This part closes the gear housing of a bolting spindle and passes its whole reaction torque, 150 N m, into a gauged steel tube. Datum: motor axis at x = 0, housing face at z = 0, z forward.

- Housing face: 62 mm high from x = −31, tapering at 30° to a nose of 21.5 mm radius about x = 67. It has M5 threads at x = −23, 14 and 50, y = ±25.5, and two 5 mm dowels standing 8 mm proud at (−25, −12) and (32, 26).
- Tube on x = 67: ten rounded lobes, 35 mm over the tips and 29 mm at the roots, 8 mm long behind a 38 mm collar. Its M28 thread starts 10.5 mm behind the collar and takes a 36 mm nut.
- Four 0.8 mm gauge wires come through a notch in the tube's lobe nearest x = 0. They must reach an opening at x = −31, y = 0, z = 2.
- A bearing plate behind it, with M5 threads at x = 16.5, y = ±13, must be held against its rear face.
- Grease inside; it comes off for service. 300 a year.

A 10 mm plate of aluminium 7075 fits between the tube's collar and its thread, so the nut clamps it hard. The lobed hole and dowel holes are milled in one set-up. The wires' notch takes away one lobe, so each of the other nine carries 150 N m / 16 mm / 9 = 1.04 kN, about 43 MPa over a 3 × 8 mm flank.

The dowels stand 68.5 mm apart on a diagonal, so even without friction at the joint each takes only 2.2 kN. Their holes are 5.03 mm, a slip fit for removal, and two M5 jacking holes break the sealed joint.

A channel 3 mm wide and 4 mm deep in the rear face leads the wires from the lobed hole to the left edge. It is filled with silicone round them, so that no grease gets out. Six screws hold the cover to the housing, and two more at x = 16.5 draw the bearing plate up. The outline follows the housing. Only the front edge is broken, so that the joint stays flush at the wires' opening.

CAD program (FreeCAD, mm):

```python
"""Offset cover."""

import math
import FreeCAD as App
import Part
from FreeCAD import Vector

DOWEL_SLIP = 0.03
EDGE = 0.3  # lead-in at the lobed hole and each dowel hole
SEAM = 0.4  # broken front edge
CLEAR = {2: 2.4, 2.5: 2.9, 3: 3.4, 4: 4.5, 5: 5.5, 6: 6.6}
HEAD = 62
HOUSING_CORNER = 1.5
NOSE_R = 21.5
FLANK_ANGLE = 30
PLATE_T = 10


def polar(radius, angle):
    return radius * math.cos(math.radians(angle)), radius * math.sin(math.radians(angle))


INPUT, IDLER, OUTPUT = [(2, teeth, 0, 25, 0.08) for teeth in (16, 17, 17)]


def centres(a, b):
    return a[0] * (a[1] + b[1]) / 2


IDLER_X = centres(INPUT, IDLER)
SPINDLE_X = IDLER_X + centres(IDLER, OUTPUT)
OFFSET_SCREWS = [(x, y) for x in (-23, 14, 50) for y in (-25.5, 25.5)]
BEARING_PLATE_SCREWS = [(IDLER_X / 2, y) for y in (-13, 13)]
DOWELS = [(-25, -12), (32, 26)]
DOWEL_D = 5
JACKING_HOLES = [(x, -y) for x, y in DOWELS]  # M5
LOBES = 10
LOBE_D = 35
LOBE_ROOT_D = 29
LOBE_R = 2.8
LEAD_R = 17.5
LEAD_WAY = 3
CHANNEL_DEPTH = 4


def seat(x, y, d, depth, lead):
    """A hole that takes a pin, up from the back face: a lead-in at its mouth."""
    mouth = Part.makeCone(d / 2 + lead, d / 2, lead, Vector(x, y, 0))
    return mouth.fuse(Part.makeCylinder(d / 2, depth, Vector(x, y, 0)))


def arc(*points):
    return Part.Arc(*[Vector(*p) for p in points]).toShape()


def lobes(x=0):
    """The lobed spline that takes the reaction torque: its flanks stand too steep to wedge, and it has no corner."""
    step = 180 / LOBES
    tip, root = Vector(LOBE_D / 2 - LOBE_R, 0), Vector(*polar(LOBE_ROOT_D / 2 + LOBE_R, step))
    meet = tip + (root - tip).normalize() * LOBE_R
    r, a, floor = meet.Length, math.degrees(math.atan2(meet.y, meet.x)), root.Length - (root - meet).Length
    edges = []
    for turn in [2 * step * k for k in range(LOBES)]:
        edges.append(arc(polar(r, turn - a), polar(LOBE_D / 2, turn), polar(r, turn + a)))
        edges.append(arc(polar(r, turn + a), polar(floor, turn + step), polar(r, turn + 2 * step - a)))
    return Part.Face(Part.Wire(edges)).translated(Vector(x, 0, 0))


def head_outline(left=-HEAD / 2, corner=HOUSING_CORNER):
    """Square on the motor's side, tapering to a round nose about the spindle."""
    dx, dy = polar(NOSE_R, 90 - FLANK_ANGLE)
    knee = SPINDLE_X + dx - (HEAD / 2 - dy) / math.tan(math.radians(FLANK_ANGLE))
    upper = [(SPINDLE_X + dx, dy), (knee, HEAD / 2), (left + corner, HEAD / 2), (left, HEAD / 2 - corner)]
    points = upper + [(x, -y) for x, y in upper[::-1]]
    sides = Part.makePolygon([Vector(*p) for p in points])
    nose = arc((SPINDLE_X + dx, -dy), (SPINDLE_X + NOSE_R, 0), upper[0])
    return Part.Face(Part.Wire(sides.Edges + [nose]))


def end_edges(part):
    """The edges that lie in the front face."""
    return [e for e in part.Edges if all(abs(v.Z - PLATE_T) < 1e-4 for v in e.Vertexes)]


def mouth_edges(part):
    """Round the lobed opening in the front face."""
    centre = Vector(SPINDLE_X, 0, PLATE_T)
    return [e for e in end_edges(part) if all(v.Point.distanceToPoint(centre) < LOBE_D / 2 for v in e.Vertexes)]


def hole(x, y, d):
    return Part.makeCylinder(d / 2, PLATE_T, Vector(x, y, 0))


cover = head_outline().extrude(Vector(0, 0, PLATE_T))
cover = cover.makeChamfer(SEAM, end_edges(cover))
cover = cover.cut(lobes(SPINDLE_X).extrude(Vector(0, 0, PLATE_T)))
cover = cover.makeChamfer(EDGE, mouth_edges(cover))

# the gauge wires' channel to the left edge
lead_x = SPINDLE_X - LEAD_R
channel = Part.makeBox(lead_x + HEAD, LEAD_WAY, CHANNEL_DEPTH, Vector(-HEAD, -LEAD_WAY / 2, 0))
cover = cover.cut(channel.fuse(hole(lead_x, 0, LEAD_WAY)))

holes = [hole(x, y, CLEAR[5]) for x, y in OFFSET_SCREWS + BEARING_PLATE_SCREWS]
holes += [hole(x, y, 5) for x, y in JACKING_HOLES]
holes += [seat(x, y, DOWEL_D + DOWEL_SLIP, PLATE_T, EDGE) for x, y in DOWELS]
for tool in holes:
    cover = cover.cut(tool)

result = cover.removeSplitter()
Part.show(result)
```
